Inside an oil-filled power capacitor, one strap joins eight copper tabs in a row: four from one group of elements and four from the next. All the unit's current, 13.9 A, crosses from one group to the other.

The tabs are 16 wide and 0.3 thick, and stand up with their broad faces across the row. From the first, they lie at 0, 27, 54, 81, 110.5, 137.5, 164.5 and 191.5. Each is passed up through the strap, folded over by 8 and fixed there.

In line with the row, another connector begins 19.5 beyond the last tab. It is 4.8 kV away from this one. A parallel row of tabs is centred 50 to the side.

The tabs are thin and can't carry a heavy strap. Same part for both sides of the capacitor, 1200 a year.

A flat strip with eight slots is all this needs. I cut it by laser from 0.76 mm copper and tin it, so that the folded tabs lie on a clean surface.

It is 22 wide. A slot of 18 leaves 2 on each side, 3.0 mm² together. Even if all 13.9 A passed one slot, that is 4.6 A/mm², easy for copper in oil. Between slots the section is 16.7 mm². Thicker strip would only add weight on the tabs.

The slots are 0.9 wide for a 0.3 tab. Eight soft tabs never stand quite true, and along the row this gives the strap room to drop over all of them at once. Across the row a tab doesn't bend edgewise, so there the slot itself must give the room. A close slot of 16.2 would leave a tab of 16 only 0.1 at each end, and tabs from eight separate elements stand further out of line than that. The slots are therefore 18 long, which leaves 1 at each end. The step of 29.5 between the two groups is cut in.

The strap runs 10 past the end tabs, enough to fold the last one down on. That leaves 9.5 of oil to the next connector, about 0.5 kV/mm, and its corners are rounded by 3 mm.

The model, in build123d:

```python
"""Series strap. The row runs along y at x = 25, with the first tab at y = -145; the underside is at z = 0."""

import math
from functools import cache
from build123d import *

T = 2.66  # pierce() cuts to twice this on each side of its plane
GROUPS = 3
IN_GROUP = 4
ELEMENT = (106, 27, 210)
PACK_BOARD_T = 2.5
GROUP_PITCH = IN_GROUP * ELEMENT[1] + PACK_BOARD_T
FOIL_TAB = (16, 0.3)
FOIL_TAB_AT = (25, 6)
STRAP_W = 22
STRAP_T = 0.76
STRAP_END = 10


def outline(points, plane=Plane.XY):
    """A closed sketch; a third number rounds that corner."""
    if sum(a[0] * b[1] - b[0] * a[1] for a, b in zip(points, points[1:] + points[:1])) < 0:
        points = points[::-1]
    corners = []
    for before, (x, y, *radius), after in zip(points[-1:] + points, points, points[1:] + points[:1]):
        p = Vector(x, y)
        a, b = ((Vector(*q[:2]) - p).normalized() for q in (before, after))
        if radius:
            r, half = radius[0], math.radians(a.get_angle(b)) / 2
            corners.append([p + a * (r / math.tan(half)), p + (a + b).normalized() * (r / math.sin(half) - r), p + b * (r / math.tan(half))])
        else:
            corners.append([p])
    edges = []
    for this, following in zip(corners, corners[1:] + corners[:1]):
        if len(this) == 3:
            edges.append(Edge.make_three_point_arc(*this))
        if (this[-1] - following[0]).length > 1e-6:
            edges.append(Edge.make_line(this[-1], following[0]))
    return plane * Face(Wire(edges))


def pierce(plane, places, wide, high=None, r=0, depth=2 * T):
    """Round holes, or windows with corners of radius r, to depth on both sides of the plane."""
    with BuildSketch(plane) as sketch:
        with Locations(*places):
            if high is None:
                Circle(wide / 2)
            elif 2 * r >= min(wide, high):
                SlotOverall(max(wide, high), min(wide, high), rotation=90 * (high > wide))
            elif r:
                RectangleRounded(wide, high, r)
            else:
                Rectangle(wide, high)
    extrude(sketch.sketch, depth, both=True, mode=Mode.SUBTRACT)


def rounded(wide, high, r, at=(0, 0)):
    return [(at[0] + a * wide / 2, at[1] + b * high / 2, r) for a, b in ((-1, -1), (1, -1), (1, 1), (-1, 1))]


def grid(xs, ys):
    return [(x, y) for x in xs for y in ys]


def element_rows(*groups):
    """The y of each element of these groups."""
    return [(g - (GROUPS - 1) / 2) * GROUP_PITCH + (k - (IN_GROUP - 1) / 2) * ELEMENT[1] for g in groups for k in range(IN_GROUP)]


def tab_strap(*groups):
    """A strip over one row of tabs, which stand through its slots."""
    rows = [y + FOIL_TAB_AT[1] for y in element_rows(*groups)]
    extrude(outline(rounded(STRAP_W, rows[-1] - rows[0] + 2 * STRAP_END, 3, (FOIL_TAB_AT[0], (rows[0] + rows[-1]) / 2))), STRAP_T)
    pierce(Plane.XY, grid([FOIL_TAB_AT[0]], rows), FOIL_TAB[0] + 2, 3 * FOIL_TAB[1])  # room for tabs that stand out of line


@cache
def make_series_strap():
    with BuildPart() as strap:
        tab_strap(0, 1)
    return strap.part


result = make_series_strap()
```
